- Turns with a plain 25 mm shaft (h6 to h9), carries the balls, and gives a locking collar something to wedge on.
- Measured from the ball centres, z toward the collar.
- Balls: nine, 7.938 mm, on a 39 mm pitch circle; radial play 0.05 mm in all, half at this ring.
- Seals on both sides: rubber edges of 32.8 mm free bore meet this ring near z = ±5.5 and should be stretched 0.3 to 0.4 mm in radius. They are pushed on over the ends. Steel covers have a 34.1 mm bore.
- Collar: its face rests on this ring at z = 10. Its recess is 4.2 mm deep, 0.8 mm off centre, radius 15.74 at the mouth, widening inward at 6°. It should lock within a third of a turn.
- 1.5 kN at 500 rpm for 20,000 h; peaks 3.6 kN across the shaft and 0.72 kN along it.
- 50,000 a year.

I forge the ring in 100Cr6, turn it, harden it, and grind the bore, lands and raceway, because balls, rubber and shaft all need hard, true faces. The raceway is honed. It leaves 3.0 mm of steel over the 25 H6 bore.

The lands are 33.5 mm across. They stretch the seal edges by 0.35 mm in radius and clear the covers by 0.3 mm.

Beyond the face at z = 10 stands a cam 3.9 mm long, turned 0.8 mm off centre to match the recess. It widens outward at 6°, from radius 14.84 to 15.17 before its rounded end, so wedging draws the collar against the ring. The cam is 0.9 mm smaller in radius than the recess. The two bind after 2 × asin(0.45/0.8) = 68°, plus a few degrees for shaft clearance.

The cam reaches 15.97 mm from the axis, inside the seals' free edge of 16.4, so the lips pass over it.

The part in CadQuery (millimetres):

```python
"""Inner ring."""

from math import radians, tan
import cadquery as cq

BORE, BORE_CHAMFER = 25, 0.6  # takes a plain shaft, h6 to h9
RING_HALF = 7.5
LAND_R, LAND_CHAMFER = 16.75, 0.5  # the chamfer starts inside the seal's lip
BALL_D = 7.938
PITCH_R = 19.5
GROOVE_R, RADIAL_PLAY = 4.13, 0.05  # the honed raceways are gauged, and balls in steps of 0.002 set the play within 0.005
GROOVE_SHIFT = GROOVE_R - BALL_D / 2 - RADIAL_PLAY / 4
CAM_ROOT, CAM_END, CAM_R = 10, 13.9, 15.25
CAM_TAPER, CAM_ROUND, CORNER_R = 6, 0.7, 0.4
ECCENTRIC = 0.8
CAM_ROOT_R = CAM_R - (CAM_END - CAM_ROOT) * tan(radians(CAM_TAPER))

ring = (
    cq.Workplane("XY", origin=(0, 0, -RING_HALF))
    .circle(LAND_R)
    .extrude(RING_HALF + CAM_ROOT)
    .edges("%CIRCLE")
    .chamfer(LAND_CHAMFER)
)
raceway = (
    cq.Workplane("XZ")
    .moveTo(PITCH_R + GROOVE_SHIFT, 0)
    .circle(GROOVE_R)
    .revolve(360, (0, 0, 0), (0, 1, 0))
)
# undercut cam
cam = cq.Workplane(
    obj=cq.Solid.makeCone(
        CAM_ROOT_R, CAM_R, CAM_END - CAM_ROOT, cq.Vector(-ECCENTRIC, 0, CAM_ROOT)
    )
)

ring = ring.cut(raceway).union(cam)
ring = ring.edges(
    cq.selectors.NearestToPointSelector((-ECCENTRIC, 0, CAM_ROOT))
).fillet(CORNER_R)
ring = ring.faces(">Z").edges().fillet(CAM_ROUND)
ring = ring.faces(">Z").workplane(origin=(0, 0, 0)).hole(BORE)
ring = (
    ring.faces("<Z or >Z")
    .edges(cq.selectors.RadiusNthSelector(0))
    .chamfer(BORE_CHAMFER)
)

result = ring
```
